Inside a welding robot's wrist, the standing half of a rotary cable joint must be kept from turning with the torch. Its end lies flush with the wrist's inner face and has four M3 threads on a 33 mm circle at 45°, and a collar 26 mm across and 2.5 mm high round the cable's way; the wrist has two M4 threads, 33 mm to each side of the same axis. If the joint seizes, the drive pushes with up to 18 N m; the cheeks on both sides leave 48 mm, a grease nipple and a plug 10.5 mm across stand 47 mm out, one on each side, in line with the M4 threads, a screw head 7.6 mm across stands on the wrist's face 31.5 mm out, 28° round from one M4 thread, a cable flexes just above, and 450 are needed a year.

Both sets of threads start from one plane, so a flat piece joins them: DC01, laser-cut and zinc-plated.

- A seized joint puts 18 / 0.066 = 273 N on each M4 screw, and the same on each of the four M3 screws. In 2 mm sheet that presses on the M3 holes with at most 273 / (3 × 2) = 45 MPa.
- The 26.4 mm hole fits over the collar. The collar is 2.5 mm high, so it stands 0.5 mm above the sheet and keeps the cable off the cut edge.
- A 41 mm disc carries the M3 heads and clears the cheeks by 3.5 mm on each side.
- The ends have 6 mm radius round the M4 holes. They stop 39 mm out, 2.7 mm short of the grease plug. Their sides run straight to the disc, and pass the 7.6 mm screw head with 1.2 mm to spare.

CAD program (CadQuery, mm):

```python
"""Torque arm."""

import math
import cadquery as cq


def polar(r, angle, at=(0, 0)):
    return (at[0] + r * math.cos(math.radians(angle)), at[1] + r * math.sin(math.radians(angle)))


TORQUE_ARM_SCREWS = [(33, 0), (-33, 0)]
STEM_BORE = 24
STEM_SCREWS_PCD = 33
THICKNESS = 2
HUB_R = 20.5
END_R = 6

# The angle at which the straight sides touch the hub and the ends
right, left = TORQUE_ARM_SCREWS
touch = math.degrees(math.acos((HUB_R - END_R) / right[0]))

arm = (
    cq.Workplane("XY")
    .moveTo(*polar(END_R, -touch, right))
    .threePointArc(polar(END_R, 0, right), polar(END_R, touch, right))
    .lineTo(*polar(HUB_R, touch))
    .threePointArc((0, HUB_R), polar(HUB_R, 180 - touch))
    .lineTo(*polar(END_R, 180 - touch, left))
    .threePointArc(polar(END_R, 180, left), polar(END_R, 180 + touch, left))
    .lineTo(*polar(HUB_R, 180 + touch))
    .threePointArc((0, -HUB_R), polar(HUB_R, -touch))
    .close()
    .extrude(THICKNESS)
)

result = (
    arm.faces(">Z")
    .workplane(origin=(0, 0, THICKNESS))
    .hole(STEM_BORE + 2.4)
    .polarArray(STEM_SCREWS_PCD / 2, 45, 360, 4)
    .hole(3.4)
    .pushPoints(TORQUE_ARM_SCREWS)
    .hole(4.5)
)
```
